- Carries the springs, valves and travel stops of a tabletop isolation table. Datum: centre of the floor's underside, front towards -y.
- Four air springs at (±136, ±162). Each has a flat lid 129 across and eight M4 screws on a 118 circle, every 45° from 22.5°. The four from 67.5° fix the spring; the other four have heads 7.6 wide and 2.2 high.
- Three M10 valves at x = 0 and ±36, z = 34, seated at y = -232. A 28 mm pump chuck goes over them.
- Four rubber grommets for 20 mm holes in 2.5 mm sheet, at (±165, ±250), mid-height z = 45.3. Each may be pulled up with 532 N.
- Five M4 standoffs for tube clips, in 7.1 holes at (-26, -125), (10, -125), (46, -125), (-26, 0), (10, 0).
- Four rubber feet, 60 across and 5 high, glued under the floor at (±136, ±180).
- A floating top has skirts with inner faces at x = ±211.6. It sways 2.5 mm; the skirts' lower edge is at z = 16, ±3, and must show mid-height. Its front cover turns on two screws with nuts inside the skirts, at y = -257.5; the screws reach in to x = ±195 and must pass the ledges when the top is lowered on.
- Indoor air; 200 a year.

One folded sheet can hold springs, valves and stops, so I laser cut 2.28 mm steel, fold it and powder coat it. Floor holes of 9 mm swallow the lid screws' heads, which are just lower than the sheet is thick.

The end walls rise at y = ±232 and turn outward into ledges for the grommets. Each ledge has lugs 100 mm wide, because 532 N on an 18 mm lever gives 111 MPa over that width. Between the lugs the ledge is 18 mm shorter, which leaves the pump chuck free. Outside them it is as short, and the lugs end at x = ±191, so the cover's screws and nuts pass 4 mm beside them, or 1.5 mm at full sway.

The sides stand 412 mm apart outside and 45 mm high. That leaves 5.6 mm to each skirt, or 3.1 mm at full sway. Diamond openings, 14 x 6 mm and centred at z = 16, show the height: the skirt's edge halves them at mid stroke and meets a tip at either end. The corners stay open, so the tray needs no welding.

CAD program (FreeCAD, mm):

```python
"""Base tray."""

import FreeCAD as App
import Part
from FreeCAD import Vector

PLATE = 3.42
SHEET, SHEET_R = 2.28, 2.5
M4_CLEAR = 4.5
HEIGHT = 60
SKIRT = 39
TRAVEL = 3
UNDER = HEIGHT - PLATE
STOP_X, STOP_Y = 165, 250
BUFFER_HOLE = 20
BUFFER_H = 6.5
POST_L = BUFFER_H + 2 * TRAVEL
BUFFER_Z = UNDER - POST_L / 2
FOOT_H = 5
TRAY_W, TRAY_D, TRAY_H = 412, 464, 45
END_H = BUFFER_Z + SHEET / 2 - FOOT_H
LEDGE_Y, LEDGE_R, LUG_X, LUG_W, LUG_L = 264, 4, 141, 100, 18  # pump head and pivot nuts pass beside the lugs
HEAD_HOLE = 9
MARK_Y, MARK_L = 205, 14  # diamond height marks: the skirt's edge halves them at mid stroke, and meets a tip at each stop
SPRING_X = 136
SPRING_Y = 162
LID_PCD = 118
LID_SCREWS = [App.Rotation(Vector(0, 0, 1), 22.5 + 90 * k).multVec(Vector(LID_PCD / 2, 0, 0)) for k in range(4)]
MOUNT_SCREWS = [App.Rotation(Vector(0, 0, 1), -22.5 + 90 * k).multVec(Vector(LID_PCD / 2, 0, 0)) for k in range(4)]
VALVE_PITCH, VALVE_Z, VALVE_HOLE = 36, 39, 10.5
STANDOFF_HOLE = 7.1
CLIP_ARM = 10
CLIP_Y = (-125, 0)
CORNERS = [(-1, -1), (1, -1), (-1, 1), (1, 1)]
SPRINGS = [Vector(i * SPRING_X, j * SPRING_Y, 0) for i, j in CORNERS]
CLIPS = [Vector(i * VALVE_PITCH + CLIP_ARM, CLIP_Y[k], 0) for i, k in ((-1, 0), (0, 0), (1, 0), (0, 1), (-1, 1))]


def rounded_face(corners):
    """Face with square corners, each given as a point and its radius."""
    bends = []
    for i, (p, r) in enumerate(corners):
        u = (corners[i - 1][0] - p).normalize()
        v = (corners[(i + 1) % len(corners)][0] - p).normalize()
        middle = p + (u + v) * (r * (1 - 0.5 ** 0.5))
        bends.append((p + u * r, middle, p + v * r, r))
    edges = []
    for i, (start, middle, end, r) in enumerate(bends):
        if r > 0:
            edges.append(Part.Arc(start, middle, end).toShape())
        edges.append(Part.LineSegment(end, bends[(i + 1) % len(bends)][0]).toShape())
    return Part.Face(Part.Wire(edges))


def channel(width, height, t, r, y):
    """Section of a folded U that stands on its back."""
    w = width / 2
    corners = [(-w, height, 0), (-w, 0, r + t), (w, 0, r + t), (w, height, 0),
               (w - t, height, 0), (w - t, t, r), (t - w, t, r), (t - w, height, 0)]
    return rounded_face([(Vector(x, y, z), radius) for x, z, radius in corners])


def hat_section(width, crown, height, x):
    """Section of a folded hat that stands on its crown."""
    w, c, t = width / 2, crown / 2, SHEET
    inner, outer = SHEET_R, SHEET_R + SHEET
    corners = [(-w, height, 0), (t - c, height, outer), (t - c, t, inner),
               (c - t, t, inner), (c - t, height, outer), (w, height, 0),
               (w, height - t, 0), (c, height - t, inner), (c, 0, outer),
               (-c, 0, outer), (-c, height - t, inner), (-w, height - t, 0)]
    return rounded_face([(Vector(x, y, z), radius) for y, z, radius in corners])


def drill(p, d):
    """Upright cylinder that goes through the whole tray."""
    return Part.makeCylinder(d / 2, 2 * HEIGHT, Vector(p.x, p.y, -HEIGHT))


def tray_holes():
    """Holes of the tray's floor, for the spring screws and the lid screws' heads."""
    return [drill(spring + screw, d)
            for screws, d in ((MOUNT_SCREWS, M4_CLEAR), (LID_SCREWS, HEAD_HOLE))
            for spring in SPRINGS for screw in screws]


def ledge_outline(edge):
    """Floor, end walls and ledges from above, with the lugs' ends so far from the middle."""
    side = TRAY_W / 2 - SHEET - SHEET_R
    near, far = LUG_X - LUG_W / 2, LUG_X + LUG_W / 2
    root = edge - LUG_L
    half = [Vector(x, y, 0) for x, y in (
        (side, root), (far, root), (far, edge), (near, edge), (near, root),
        (-near, root), (-near, edge), (-far, edge), (-far, root), (-side, root))]
    return rounded_face([(p, LEDGE_R) for p in half + [p * -1 for p in half]])


def height_marks():
    marks = []
    z = HEIGHT - SKIRT - FOOT_H
    for y in (-MARK_Y, MARK_Y):
        points = [Vector(-TRAY_W, y + dy, z + dz) for dy, dz in (
            (MARK_L / 2, 0), (0, TRAVEL), (-MARK_L / 2, 0), (0, -TRAVEL), (MARK_L / 2, 0))]
        marks.append(Part.Face(Part.makePolygon(points)).extrude(Vector(2 * TRAY_W, 0, 0)))
    return marks


ends = hat_section(2 * LEDGE_Y, TRAY_D, END_H, -TRAY_W / 2).extrude(Vector(TRAY_W, 0, 0))
ends = ends.common(ledge_outline(LEDGE_Y).extrude(Vector(0, 0, END_H)))

wall_y = TRAY_D / 2 - SHEET - SHEET_R
sides = channel(TRAY_W, TRAY_H, SHEET, SHEET_R, -wall_y).extrude(Vector(0, 2 * wall_y, 0))
tray = ends.fuse(sides).removeSplitter()

holes = [drill(Vector(i * STOP_X, j * STOP_Y, 0), BUFFER_HOLE) for i, j in CORNERS]
holes += tray_holes()
holes += [drill(p, STANDOFF_HOLE) for p in CLIPS]
holes += [Part.makeCylinder(VALVE_HOLE / 2, LEDGE_Y, Vector(i * VALVE_PITCH, 0, VALVE_Z - FOOT_H), Vector(0, -1, 0))
          for i in (-1, 0, 1)]
holes += height_marks()

result = tray.cut(holes)
Part.show(result)
```
